The camera of our unmanned helicopter hangs on wire-rope isolators, and this piece is the fixed side of that mount. One per aircraft, 40 a year.

Datum: the camera's upright pan axis, and the lower ends of four posts that come down from the frame.
- The posts, 8 mm across with M3 threads, stand 28 mm to each side and 48 mm fore and aft.
- Six isolators, M3, stand on your piece, evenly spaced, the first 30 degrees from the sideways line. Their feet are centred 72 mm out and 13 mm up, and lean inwards at 45 degrees, so that the mount is sprung in every direction.
- The pan motor's housing, 47 mm across, hangs through the middle and sways with the camera.
- The camera's yoke turns 10 mm below the datum.

Camera and moving mount weigh about 1 kg. A hard landing gives 65 N.

The posts want a flat plate and the isolators want six faces at 45 degrees. One lasered sheet with six arms bent up gives both, without joints. I use 5052, 2 mm thick, since it bends without cracking.

The plate is a hexagon, 62 mm from its centre to its rounded corners. The four posts fall close to four of its corners, and the arms grow from the flats between. Each arm is 16 mm wide and 30 mm long past its bend, with the isolator's hole 18 mm along.

The middle has an 80 mm hole. That leaves 16.5 mm round the pan housing, so the camera can sway without striking.

If only two arms caught the landing, each would carry 33 N. At 18 mm from the bend that makes 33 × 18/10.7 = 55 MPa, far below yield. The underside is flat apart from the screw heads, which keeps the 8 mm above the yoke free. It is tumbled and painted.

CAD program (CadQuery, mm):

```python
"""Cradle. Z = 0 is the plate's underside, 2 mm below the lower ends of the posts."""

import math
import cadquery as cq

SIDES = (1, -1)
CLEAR = {2: 2.4, 2.5: 2.9, 3: 3.4, 4: 4.5, 6: 6.6}  # ISO 273 medium
CAMERA_POSTS = [(s * 28, t * 48) for s in SIDES for t in SIDES]
STAR_T = 2
STAR_W = 16
STAR_ANGLE = 45
STAR_ARMS = range(30, 390, 60)
CRADLE_BEND = 58
CRADLE_ARM = 30
CRADLE_HOLE = 18


def star_arms(root, bend, length, screw):
    """Six arms that bend up, each with a hole for its isolator."""
    slope = star_slope(bend)
    hole = cq.Workplane(slope).center(screw, 0).circle(CLEAR[3] / 2).extrude(STAR_T)
    arm = (
        cq.Workplane("XZ")
        .moveTo(root, 0)
        .lineTo(bend, 0)
        .tangentArcPoint((slope.origin.x, slope.origin.z), relative=False)
        .polarLine(length, STAR_ANGLE)
        .polarLine(STAR_T, STAR_ANGLE + 90)
        .polarLine(length, STAR_ANGLE + 180)
        .tangentArcPoint((bend, STAR_T), relative=False)
        .lineTo(root, STAR_T)
        .close()
        .extrude(STAR_W / 2, both=True)
        .cut(hole)
    )
    return [arm.rotate((0, 0, 0), (0, 0, 1), azimuth) for azimuth in STAR_ARMS]


def star_slope(bend):
    """The underside of an arm, where its bend ends."""
    c = math.cos(math.radians(STAR_ANGLE))
    s = math.sin(math.radians(STAR_ANGLE))
    return cq.Plane(
        origin=(bend + 2 * STAR_T * s, 0, 2 * STAR_T * (1 - c)),
        xDir=(c, 0, s),
        normal=(-s, 0, c),
    )


def make_cradle():
    cradle = (
        cq.Workplane("XY")
        .polygon(6, 2 * 63)
        .extrude(STAR_T)
        .edges("|Z")
        .fillet(6)
        .cut(cq.Workplane("XY").circle(40).extrude(STAR_T))
        .cut(cq.Workplane("XY").pushPoints(CAMERA_POSTS).circle(CLEAR[3] / 2).extrude(STAR_T))
    )
    for arm in star_arms(50, CRADLE_BEND, CRADLE_ARM, CRADLE_HOLE):
        cradle = cradle.union(arm)
    return cradle


result = make_cradle()
```
